- Purpose: keeps a 120 A welding brush and its terminal insulated from a steel bracket, and lets the brush's holder, its spring seat and the terminal be moved up as the brush wears.
- Datum: x to the right of the turntable's axis, z up from its tilt axis, in mm.
- Bracket, flat against the back: two M5 threads at x -16 and 29, z 27.
- On the front: a brush holder with M4 threads at x -3.5 and 16.5, z 53; a spring seat with M3 threads at x 0.5 and 12.5, z -4; an M8 terminal screw at x -34.5, z 60.
- The M4 and M3 screws are 8 long, come from behind and are live. They may not touch the bracket. Nor may the terminal's nut and 16 mm washer, which lie behind the plate and are live too.
- Openings in the bracket: for the M4 screws x -12.5 to 25.5, z 44 to 86; for the M3 screws x -6.5 to 19.5, from z 27 down; for the terminal x -46 to -23, from z 48.5 up.
- Travel: 24 upward.
- Load: the brush spring's 18 N, and the tug of a welding cable.
- Warm, dusty surroundings; 600 a year.

The brush gear on the front is live and the bracket behind is not, so the part itself must be the insulation. Phenolic laminate insulates, stands the warmth and comes as flat sheet. At this number it is milled, without a mould.

Two slots, 5.5 mm wide and 24 mm between end centres, run down from z 27. With the M5 screws loose the plate slides up by that much. Holder, spring seat and terminal keep their places to each other, while the worn brush stays where it runs and the spring is pressed together again.

The plate is 4 mm thick. An M4 countersink takes 2.2 mm of that and leaves 1.8 under the head. With the heads flush, the back slides flat on the bracket, and the 8 mm screws still reach 4 mm into the holder. Flush heads alone would touch a plain bracket: it is the openings that keep it at least 3.5 mm from the heads and the terminal's washer, over the whole travel. Countersinks, slots and outline are all cut from the back in one set-up. The lower left corner is cut away, with a 2.5 mm radius inside.

CAD program (build123d, mm):

```python
"""Brush plate, lying on its back: y here is the brief's z, and the back lies on z = 0."""

from build123d import *

CLEAR = {3: 3.4, 4: 4.5, 5: 5.5, 6: 6.6, 8: 9, 10: 11}  # ISO 273 medium
SUNK_HEAD = {3: (6.72, 2), 4: (8.96, 2.5), 5: (11.2, 3), 10: (22.4, 6)}  # ISO 10642: head, key
INSULATOR_T, INSULATOR_X, INSULATOR_Z, INSULATOR_NOTCH = 4, (-45, 39), (-11, 73), (-24, 42)
ADJUST_X, ADJUST_Z, ADJUST_L = (-16, 29), 27, 24  # slots that follow the brush's wear
STUD_AT = (-34.5, 60)
STUD_SCREW = 8
BRUSH_X = 6.5
HOLDER_Z = 53
HOLDER_SCREWS = 20
SEAT_SCREWS = 12
SEAT_SCREWS_Z = -4
Z = Vector(0, 0, 1)
DOWN = (Align.CENTER, Align.CENTER, Align.MAX)


def on(at, z, x=None):
    """A place whose z axis points along z."""
    return Plane(origin=at, z_dir=z, x_dir=x).location


def disc(d, z0, z1, mode=Mode.ADD):
    with Locations((0, 0, (z0 + z1) / 2)):
        Cylinder(d / 2, abs(z1 - z0), mode=mode)


def bore(d, z0, z1):
    disc(d, z0, z1, Mode.SUBTRACT)


def countersunk(size, depth, sunk=0):
    """A hole down from the current places for an ISO 10642 screw, whose head lies so far under the face."""
    head = SUNK_HEAD[size][0]
    bore(CLEAR[size], 0, -depth)
    Cone(0, head / 2 + sunk, head / 2 + sunk, align=DOWN, mode=Mode.SUBTRACT)


def brush_plate_outline():
    (left, right), (low, high), (notch_x, notch_z) = INSULATOR_X, INSULATOR_Z, INSULATOR_NOTCH
    with BuildSketch() as sketch:
        Polygon((notch_x, low), (right, low), (right, high), (left, high), (left, notch_z), (notch_x, notch_z), align=None)
        fillet(sketch.vertices().sort_by_distance((notch_x, notch_z, 0))[0], 2.5)
    return sketch.sketch


def brush_plate_slots():
    with BuildSketch() as sketch:
        with Locations(*[(x, ADJUST_Z - ADJUST_L / 2) for x in ADJUST_X]):
            SlotCenterToCenter(ADJUST_L, CLEAR[5], rotation=90)
    return sketch.sketch


def brush_plate_screws():
    """The places of the holder's M4 screws and of the spring seat's M3 screws, by size."""
    pairs = {4: (HOLDER_SCREWS, HOLDER_Z), 3: (SEAT_SCREWS, SEAT_SCREWS_Z)}
    return {size: [(BRUSH_X + side * gauge / 2, z) for side in (-1, 1)] for size, (gauge, z) in pairs.items()}


with BuildPart() as plate:
    extrude(brush_plate_outline(), amount=INSULATOR_T)
    extrude(brush_plate_slots(), amount=INSULATOR_T, mode=Mode.SUBTRACT)
    with Locations(STUD_AT):
        bore(CLEAR[STUD_SCREW], 0, INSULATOR_T)
    for size, places in brush_plate_screws().items():
        with Locations(*[on((x, y, 0), -Z) for x, y in places]):
            countersunk(size, INSULATOR_T)

result = plate.part
```
